We need the cross member at the foot of a pallet stacker's frame. It joins two support legs to the chassis. Measure x forward from its rear face, y from the truck's centre, z from the floor.

- Legs, 100 wide, butt on the rear face at y = ±195, z = 20 to 80. Each brings up to 7.6 kN m of upward bending and 8 kN.
- Upright plates that take this moment meet the front face at y = ±160 to ±188.
- Mast rails meet the rear face at y = ±307 to ±354.
- The bulkhead stands on top, at z = 100. Ground clearance is 20.
- Both ends meet the skirt's inside, at y = ±399.
- An encoder with two M6 threads sits on the rear face, at y = 52 and 92, z = 55.
- Cables with plugs 15 across pass at y = 0, z = 45.

The steered wheel unit sweeps to x = 50. Indoors, dry. 300 a year.

The legs' bending twists this bar. Each leg reaches 57 mm outboard of the plates that hold it, so if the moment is spread evenly over the leg's width, 57% of 7.6 kN m, or 4.3 kN m, goes through the bar as torsion.

Height and length are given: 80 and 798. That leaves the depth. At 40 mm the shear stress is 4.3 kN m / (0.246 x 80 x 40²) = 137 MPa, against about 200 at yield in S355 of this thickness. At 20 mm it would be about 480, so plate of that thickness fails. 40 also leaves 10 mm to the wheel unit's sweep, enough for the encoder's screw heads.

Flat bar comes in this section, so the piece is sawn to length and drilled: two 6.6 holes for the encoder's M6 screws, which go in from the front, and one of 24 for the cable plugs. It is powder coated with the frame after welding.

CAD program (build123d, mm):

```python
"""Foot bar, drawn on end: x runs forward from the middle of its thickness, y down from its mid-height, 60 above the floor, and z along it from the end at the truck's y = -399."""

from build123d import *

SIDES = (-1, 1)  # near, far
CLEAR = {3: 3.4, 4: 4.5, 5: 5.5, 6: 6.6, 8: 9, 10: 11, 12: 13.5, 16: 17.5}  # clearance holes, ISO 273
GROUND = 20  # clearance under skirt and legs
FOOT_BAR_T = 40
HALF = 405
SKIRT_T = 6
FOOT_TOP = 100
WIRE_Z = 55
WIRE_SCREW = 20
WIRE_AT = (80, 72)
WIRE_WAY = (0, 45)


def drum(d, length, at=(0, 0, 0), way=(0, 0, 1), mode=Mode.ADD):
    add(Solid.make_cylinder(d / 2, length, Plane(at, z_dir=way)), mode=mode)


def bore(d, length, at=(0, 0, 0), way=(0, 0, 1)):
    drum(d, length, at, way, Mode.SUBTRACT)


AFT = (-1, 0, 0)
FOOT_HALF = HALF - SKIRT_T
FOOT_MID = (GROUND + FOOT_TOP) / 2

with BuildPart() as bar:
    with BuildSketch():
        Rectangle(FOOT_BAR_T, FOOT_TOP - GROUND)
    extrude(amount=2 * FOOT_HALF)
    for d, y, z in (*[(CLEAR[6], WIRE_AT[1] + s * WIRE_SCREW, WIRE_Z) for s in SIDES], (24, *WIRE_WAY)):
        bore(d, FOOT_BAR_T, (FOOT_BAR_T / 2, FOOT_MID - z, FOOT_HALF + y), AFT)

result = bar.part
```
